- First gear of a small push-rod actuator, fixed on the motor's shaft.
- Shaft: 4 mm, with a flat 0.4 mm deep.
- Mating wheel: module 0.8, 35 teeth, 20° pressure angle, profile shift −0.3, on a centre distance of 19.6 mm. Its teeth are 5.5 mm wide.
- Datum: the housing wall on the motor's side. The wheel's teeth lie from 0.75 to 6.25 mm off it, and the pinion must not touch the wall.
- Torque: 0.15 N·m when the brake holds, and 0.36 N·m if an actuator overruns into the buffer at its end; about 7,200 rpm at most.
- Runs in grease inside a closed case.
- Each machine has two such actuators, so 20 a year.

The centre distance leaves 2 × 19.6 / 0.8 − 35 = 14 teeth. Unshifted, a 20° gear undercuts below 17 teeth, and 14 need a shift of at least 3 / 17 = 0.18. I take +0.3, which also matches the wheel's −0.3 and keeps the centres.

The face is 6 mm wide, so it covers the wheel's teeth with 0.25 mm over at each side and stays 0.5 mm off the wall. Tooth force is only 0.36 N·m / 5.6 mm = 64 N even in an overrun, but the pinion's few teeth meet most often, so it is tempered 42CrMo4.

The bore is 4.03 mm with a flat to match the shaft; the flat carries the torque, and adhesive holds the pinion in place. Between bore and tooth root 2.8 mm of steel remain. The blank is turned, broached, then hobbed on that bore, so the teeth run true to the motor.

CAD program (FreeCAD, mm):

```python
"""Motor pinion. Its end at z = 6 faces the motor, 0.5 mm off the housing wall."""

import FreeCAD as App
import Part
from FreeCAD import Vector
from math import acos, cos, degrees, radians, sin, tan

SIDES = (-1, 1)


def polar(radius, angle):
    return Vector(radius * cos(radians(angle)), radius * sin(radians(angle)), 0)


SLIP = 0.03
MODULE = 0.8
PINION_TEETH = 14
SHIFT = 0.3
BACKLASH = 0.06
PINION = 6
SLIM_MOTOR_SHAFT = 4
SHAFT_FLAT = 0.4


def gear_radii(teeth, shift):
    """At the root and at the tip."""
    return MODULE * (teeth / 2 + shift - 1.25), MODULE * (teeth / 2 + shift + 1)


def gear_section(teeth, shift):
    """Involute teeth of 20 degrees, one of which points along x."""
    (root, tip), pressure = gear_radii(teeth, shift), radians(20)
    base = MODULE * teeth / 2 * cos(pressure)
    involute = lambda angle: degrees(tan(angle) - angle)
    half = 90 / teeth + degrees((2 * shift * tan(pressure) - BACKLASH / 2 / MODULE) / teeth) + involute(pressure)
    radii = [base + (tip - base) * (k / 4) ** 2 for k in range(5)]
    flanks = [[polar(r, side * (half - involute(acos(base / r)))) for r in radii] for side in SIDES]
    feet = [polar(root, side * half) for side in SIDES]
    curves = []
    for flank in flanks:
        curve = Part.BSplineCurve()
        curve.interpolate(flank)
        curves.append(curve)
    pitch = 360 / teeth
    # one tooth and the root arc up to the next tooth
    tooth = [
        Part.makeLine(feet[0], flanks[0][0]),
        curves[0].toShape(),
        Part.Arc(flanks[0][-1], Vector(tip, 0, 0), flanks[1][-1]).toShape(),
        curves[1].toShape(),
        Part.makeLine(flanks[1][0], feet[1]),
        Part.Arc(feet[1], polar(root, pitch / 2), polar(root, pitch - half)).toShape(),
    ]
    outline = [edge.rotated(Vector(0, 0, 0), Vector(0, 0, 1), k * pitch) for k in range(teeth) for edge in tooth]
    return Part.Face(Part.Wire(outline))


MOTOR_FLAT = SLIM_MOTOR_SHAFT / 2 - SHAFT_FLAT + SLIP

pinion = gear_section(PINION_TEETH, SHIFT).extrude(Vector(0, 0, PINION))

# the bore has the shaft's flat
bore = Part.makeCylinder((SLIM_MOTOR_SHAFT + SLIP) / 2, PINION)
flat = Part.makeBox(SLIM_MOTOR_SHAFT, SLIM_MOTOR_SHAFT, PINION, Vector(MOTOR_FLAT, -SLIM_MOTOR_SHAFT / 2, 0))
pinion = pinion.cut(bore.cut(flat))

result = pinion
Part.show(result)
```
